The shaft of a 7 N m servo motor carries everything that turns in it. Datum: mounting face Z 0, output toward +Z.

- Pinion: bore 12, Z 12 to 27, with a 4 × 4 × 12 key.
- Lip seal on 14 diameter, Z −3 to 4.
- Ball bearings, bore 17, 10 wide: Z −24 to −14 and −170 to −160.
- Magnet rotor, fitted from the rear: bore 22.04, Z −150 to −34; its last 3 mm narrow to 20.24, as a stop.
- Brake hub: bore 14, Z −189 to −179.
- Encoder hub: bore 8, Z −222 to −215.
- Peak torque 18 N m, with a tooth force of 1.34 kN across the shaft at Z 20.5; 7,700 rpm.
- 80 a year.

Everything slides on from one end or the other, so the shaft is thickest in the middle, at 22, and steps down both ways. A 20 mm collar stops each bearing, and the rear end of the 22 stops the rotor's lip.

The overhung pinion sets the strength. The weakest section is the 14 mm one in front of the bearing, at Z −13.5: 1,340 × 34 = 45.5 N m bends it to 169 MPa, and with the torque it sees about 180 MPa at the peak. Hence 42CrMo4, and a ground fillet of 0.9 mm at that corner in place of a sharp one.

It is turned from bright bar at each end in a collet. The land under the seal is hardened, and the seats for pinion and bearings are ground. Pinion and brake seats are 0.02 over size, for a press fit, and the brake's is knurled; the encoder's is 0.04 under, for glue. The keyseat is 2.5 deep and closed at both ends, so the key cannot wander.

The model, in build123d:

```python
"""Large motor shaft."""

import math
from typing import NamedTuple
from build123d import *

KEYS = {8: (2, 10, 1.2, 1), 10: (3, 10, 1.8, 1.4), 12: (4, 12, 2.5, 1.8), 14: (5, 10, 3, 2.3)}  # DIN 6885 A, by shaft: width and height, length, depth in shaft and hub
PRESS = 0.04
BOND = 0.04
LEAD_IN = 0.5
PITCH = {2.5: 0.45, 3: 0.5, 4: 0.7, 5: 0.8, 6: 1, 8: 1.25, 10: 1.5, 12: 1.75}


class Motor(NamedTuple):
    """A frameless servo motor in its housing. The mounting face is z = 0 and the shaft points to +z."""
    d: float  # housing
    stator: tuple  # outside, bore, length
    front: float  # front wall
    shield: float  # rear bearing shield
    bearing: str
    shaft: tuple  # under the pinion, the rotor, the encoder
    seal: tuple  # bore, outside, width
    spigot: float
    mount: tuple  # by its two ears: thread, pitch circle, their thickness, length of the screws
    lead: float  # to the stator
    screw: float  # through brake and shield
    brake: float  # length
    encoder: tuple  # diameter, length
    pinion: tuple  # module, teeth, width, distance from the mounting face


LARGE = Motor(100, (84, 52, 130), 24, 16, "6003", (12, 22, 8), (14, 26, 7), 36, (5, 113, 8, 16), 4.5, 4, 28, (56, 20), (1.5, 19, 13, 14))
SHIELD_SPIGOT = 2
STATOR_END_GAP = 3
END_WINDING = 7
ROTOR_LIP, DISC_HUB = 3, (4, 11)  # the rotor's stop on its shaft; the hub of the encoder's disc, from the encoder's back
SHAFT_ROOT = 0.6  # the radius at the foot of a motor shaft's overhang, as a share of the step there
BEARINGS = {"7000": (10, 26, 16), "6801": (12, 21, 5), "6901": (12, 24, 6), "6902": (15, 28, 7), "6003": (17, 35, 10),
            "6004": (20, 42, 12), "7005": (25, 47, 12), "32904": (20, 37, 12)}  # the first is a matched pair, drawn as one


class Cut(NamedTuple):
    """Like cuts from one face of a piece, whose z points out of the metal.
    drill, tap, ream, dot (to the drill's point) and sink (flat floor) are holes; seat is a milled round pocket that starts from a hole of the size core; spigot leaves the size core standing;
    face is a planed rectangle between two corners; slot is a keyseat between two centres."""
    kind: str
    face: Plane
    at: list
    d: float
    deep: float
    over: float = 0  # metal that stands above the face
    core: float = 0
    through: bool = False  # of a seat: it has a lead-in
    pitch: float = 0  # of a fine thread


def rod(d, z0, z1, at=(0, 0), on=Plane.XY):
    return Solid.make_cylinder(d / 2, z1 - z0, Plane(on.from_local_coords((*at, z0)), x_dir=on.x_dir, z_dir=on.z_dir))


def block(x0, x1, y0, y1, z0, z1, on=Plane.XY):
    return Solid.make_box(x1 - x0, y1 - y0, z1 - z0, Plane(on.from_local_coords((x0, y0, z0)), x_dir=on.x_dir, z_dir=on.z_dir))


def half_section(points):
    """The sketch of a turned outline (radius, z)."""
    with BuildSketch(Plane.XZ) as sketch:
        Polygon(*points, align=None)
    return sketch.sketch


def edges_on(piece, plane):
    return [edge for edge in piece.edges() if all(abs(plane.to_local_coords(edge @ t).Z) < 0.01 for t in (0, 0.3, 1))]


def spun(points, on=Plane.XY):
    return Solid.revolve(Face(Wire.make_polygon([on.from_local_coords((r, 0, z)) for r, z in points])), 360, Axis(on.origin, on.z_dir))


def broken(points, size=LEAD_IN, sharp=()):
    """A turned outline with a chamfer on each square outside corner, but for the sharp ones."""
    turn = math.copysign(1, sum(a[0] * b[1] - b[0] * a[1] for a, b in zip(points, points[1:] + points[:1])))
    out = []
    for a, b, c in zip(points[-1:] + points, points, points[1:] + points[:1]):
        u, v = Vector(*a) - Vector(*b), Vector(*c) - Vector(*b)
        if b[0] > 0 and b not in sharp and abs(u.dot(v)) < 1e-6 and v.cross(u).Z * turn > 0 and min(u.length, v.length) > 2.3 * size:
            out += [tuple(Vector(*b) + w.normalized() * size)[:2] for w in (u, v)]
        else:
            out.append(b)
    return out


def prism(wire, way):
    return Solid.extrude(Face(wire), Vector(way))


def pilot_depth(cut):
    """How deep the drill goes before the tap or the reamer."""
    return cut.deep + (3 * PITCH[cut.d] if cut.kind == "tap" else 1)


def pilot_size(cut):
    return round((cut.d - ((cut.pitch or PITCH[cut.d]) if cut.kind == "tap" else 0.2)) * 20) / 20


def slot(cut):
    (x0, y), (x1, _), r = *cut.at, cut.d / 2
    a, b, c, d, e, f = (cut.face.from_local_coords((*p, 0)) for p in ((x0, y - r), (x1, y - r), (x1 + r, y), (x1, y + r), (x0, y + r), (x0 - r, y)))
    return Wire([Edge.make_line(a, b), Edge.make_three_point_arc(b, c, d), Edge.make_line(d, e), Edge.make_three_point_arc(e, f, a)])


def keyseat(bore, middle):
    """In a shaft along z, on its +x side."""
    width, length, deep, _ = KEYS[bore]
    return Cut("slot", Plane((bore / 2, 0, middle), x_dir=(0, 0, 1), z_dir=(1, 0, 0)), [(end * (length - width) / 2, 0) for end in (-1, 1)], width, deep, 0.2)


def machine(cuts):
    """Takes these cuts from the piece that is being built."""
    for cut in cuts:
        if cut.kind == "face":
            (x0, y0), (x1, y1) = cut.at
            tools = [block(x0, x1, y0, y1, -cut.deep, cut.over + 1, cut.face)]
        elif cut.kind == "slot":
            tools = [prism(slot(cut).moved(Pos(cut.face.z_dir * cut.over)), cut.face.z_dir * (-cut.deep - cut.over))]
        elif cut.kind == "spigot":
            tools = [rod(cut.d, -cut.deep, cut.over, p, cut.face).cut(rod(cut.core, -cut.deep, cut.over, p, cut.face)) for p in cut.at]
        elif cut.kind == "dot":
            tools = [spun([(0, -cut.deep), (cut.d / 2, 0.3 * cut.d - cut.deep), (cut.d / 2, cut.over), (0, cut.over)], cut.face)]
        else:
            tools = [rod(cut.d, -cut.deep, cut.over, p, cut.face) for p in cut.at]
        add(tools, mode=Mode.SUBTRACT, clean=False)
        if cut.kind in ("tap", "ream") and not cut.through:
            add([rod(pilot_size(cut), -pilot_depth(cut), -cut.deep, p, cut.face) for p in cut.at], mode=Mode.SUBTRACT, clean=False)
        if cut.kind == "seat" and cut.through:
            lip = [(0, -LEAD_IN), (cut.d / 2, -LEAD_IN), (cut.d / 2 + LEAD_IN, 0), (0, 0)]
            add([spun(lip, Plane(cut.face.from_local_coords((*p, 0)), x_dir=cut.face.x_dir, z_dir=cut.face.z_dir)) for p in cut.at], mode=Mode.SUBTRACT, clean=False)


PINION_HUB = 2


def motor_stations(motor):
    """Along the motor: the stator's front, the housing's end, the shield's back, the brake's back, the encoder's back."""
    end = -motor.front - motor.stator[2] - 2 * STATOR_END_GAP - SHIELD_SPIGOT
    back = end - motor.shield
    return -motor.front - STATOR_END_GAP, end, back, back - motor.brake, back - motor.brake - motor.encoder[1]


def rotor_span(motor):
    top = motor_stations(motor)[0]
    return top - motor.stator[2] + END_WINDING, top - END_WINDING


def motor_shaft_outline(motor):
    (_, end, back, brake, encoder), (bore, _, width), (nose, middle, tail) = motor_stations(motor), BEARINGS[motor.bearing], motor.shaft
    teeth, start = motor.pinion[2:]
    steps = [(nose + PRESS / 2, start + teeth), (motor.seal[0], start - PINION_HUB), (bore + 0.01, width - motor.front + 0.5), (middle - 2, -motor.front), (middle, -motor.front - STATOR_END_GAP),
             (middle - 2, rotor_span(motor)[0] + ROTOR_LIP), (bore + 0.01, end + SHIELD_SPIGOT), brake_seat(motor)[::2], (tail + 2.5, back - 12), (tail - BOND, encoder + DISC_HUB[1]), (0, encoder + DISC_HUB[0])]
    return shaft_outline(steps)


def shaft_root(motor):
    """The corner in front of the bearing, where the pinion bends the shaft most: radius and z, and the radius of its fillet."""
    bore, _, width = BEARINGS[motor.bearing]
    return motor.seal[0] / 2, width - motor.front + 0.5, round(SHAFT_ROOT * (bore - motor.seal[0]) / 2, 1)


def pinion_key(motor):
    width, start = motor.pinion[2:]
    return keyseat(motor.shaft[0], start + (width - PINION_HUB) / 2)


def brake_seat(motor):
    """The knurled seat of the brake's hub: diameter, from, to."""
    back = motor_stations(motor)[2]
    return motor.seal[0] + PRESS / 2, back - 11, back - 1


def shaft_outline(steps, size=0.3):
    """A solid shaft from its steps (diameter, where it begins); the last step is its end."""
    points = [(0, steps[0][1])] + [(d / 2, z) for (d, z0), (_, z1) in zip(steps, steps[1:]) for z in (z0, z1)] + [(0, steps[-1][1])]
    return broken(points, size)


motor = LARGE

r, z, radius = shaft_root(motor)
with BuildPart() as shaft:
    revolve(half_section(motor_shaft_outline(motor)), Axis.Z)
    fillet(min(edges_on(shaft, Plane.XY.offset(z)), key=lambda edge: edge.length if edge.is_closed else math.inf), radius)
    machine([pinion_key(motor)])

result = shaft.part
```
